- Closes and stiffens the right side of a bent hood of 2 mm aluminium sheet. 30 a year.
- Datum: the axis of a cross shaft; y to the rear, z up.
- The hood's inner face runs through (188, 70), (188, 143), (−119, 143), (−146, 43) and (−106, −25), with inside radii of 36 mm at the rear, 18 mm at the brow and 18 mm at the chin. The lower edge may slope up from (77, −25) to (188, 70).
- A frame plate stands 0.3 mm inside, with M4 threads at (−50, 79), (165, 75), (−29.5, 57) and (33.5, 57).
- Two bearing caps, 48 mm across, stand 26 mm out of that plate at y ±35, z 0. The hood must lift straight up past them.
- Load: the hood with cables lying on it, about 3 kg, lifted by hand.

The side is welded to the hood, so it is the same 2 mm 5052 sheet: alike in alloy and thickness, the two melt evenly. It stays flat and is laser cut.

Its outline follows the hood's inner face, so it sits inside the hood's edge and the bent sheet locates it for welding.

The two caps span 70 + 48 = 118 mm. A notch 121 mm wide, open at the bottom and ending 25.5 mm above the shaft's axis, clears them by 1.5 mm at the sides and top. The hood then lifts straight off with no cap removed.

Four 5 mm holes meet the frame's M4 threads. The 0.5 mm of play round each screw takes up what bending and welding shift. The cut edges are broken 0.3 mm with a brush, since the hood is handled, and the whole is powder coated after welding.

The model, in CadQuery:

```python
"""Right hood side."""

import math
import cadquery as cq

SHEET = 2
SHEET_EDGE = 0.3  # brushed off the cut edges
BLOCK = 60
CAP_D = 48
HEAD_Y, HEAD_Z, SCREW_OFFSET = 397, 291, 35  # the cross shaft's place in the machine, and how far from it each bearing cap lies
HOOD_TOP = 436
HOOD_BOTTOM = 266
HOOD_BROW = 276.5
HOOD_REAR = 587
HOOD_REAR_Z = 361
HOOD_R = 18
HOOD_REAR_R = 36
CHIN_Z, FACE_LEAN, UNDERCUT, REAR_SLOPE = 334, 15, 30, 40
HOOD_SCREWS = [(347, 370), (562, 366)]
COVER_Y = 399
COVER_BOLTS = 63
COVER_BOLT_Z = 348
WIDE = {3: 4, 4: 5}  # for screws whose places lie across bends and welds


def tan(degrees):
    return math.tan(math.radians(degrees))


def cos(degrees):
    return math.cos(math.radians(degrees))


CHIN_Y = HOOD_BROW - (HOOD_TOP - CHIN_Z) * tan(FACE_LEAN)
THROAT_Y = CHIN_Y + (CHIN_Z - HOOD_BOTTOM) * tan(UNDERCUT)
SIDE = cq.Workplane("YZ", origin=(0, -HEAD_Y, -HEAD_Z))  # moves machine places so that the origin lies on the cross shaft's axis
COVER_HOLES = [(COVER_Y + k * COVER_BOLTS / 2, COVER_BOLT_Z) for k in (-1, 1)]


def hood_side(notch_w, notch_h):
    """A side sheet inside the hood's edge, notched so that the hood lifts off over the bearing caps."""
    # the hood's sheet, measured level through its leaning face and its undercut
    face, under = SHEET / cos(FACE_LEAN), SHEET / cos(UNDERCUT)
    top = HOOD_TOP - SHEET
    brow = HOOD_BROW - SHEET * tan(FACE_LEAN) + face
    rise = (under - face) / (tan(FACE_LEAN) + tan(UNDERCUT))
    chin = (CHIN_Y + rise * tan(FACE_LEAN) + face, CHIN_Z + rise)
    foot = HOOD_REAR - (HOOD_REAR_Z - HOOD_BOTTOM) / tan(REAR_SLOPE)

    sheet = (
        SIDE.polyline([
            (HOOD_REAR - SHEET, HOOD_REAR_Z),
            (HOOD_REAR - SHEET, top),
            (brow, top),
            chin,
            (THROAT_Y + under, HOOD_BOTTOM),
            (foot, HOOD_BOTTOM),
        ])
        .close()
        .extrude(SHEET)
        .edges("|X and >Z").edges(">Y").fillet(HOOD_REAR_R)
        .edges("|X and >Z").edges("<Y").fillet(HOOD_R)
        .edges("|X and <Y").fillet(HOOD_R)
    )
    notch = (
        cq.Workplane("YZ")
        .center(0, (notch_h - BLOCK) / 2)
        .rect(notch_w, notch_h + BLOCK)
        .extrude(SHEET)
        .edges("|X and >Z").fillet(2)
    )
    holes = SIDE.pushPoints(HOOD_SCREWS + COVER_HOLES).circle(WIDE[4] / 2).extrude(SHEET)
    return sheet.cut(notch).cut(holes)


side = hood_side(2 * SCREW_OFFSET + CAP_D + 3, CAP_D / 2 + 1.5)
result = side.faces("|X").edges().chamfer(SHEET_EDGE)
```
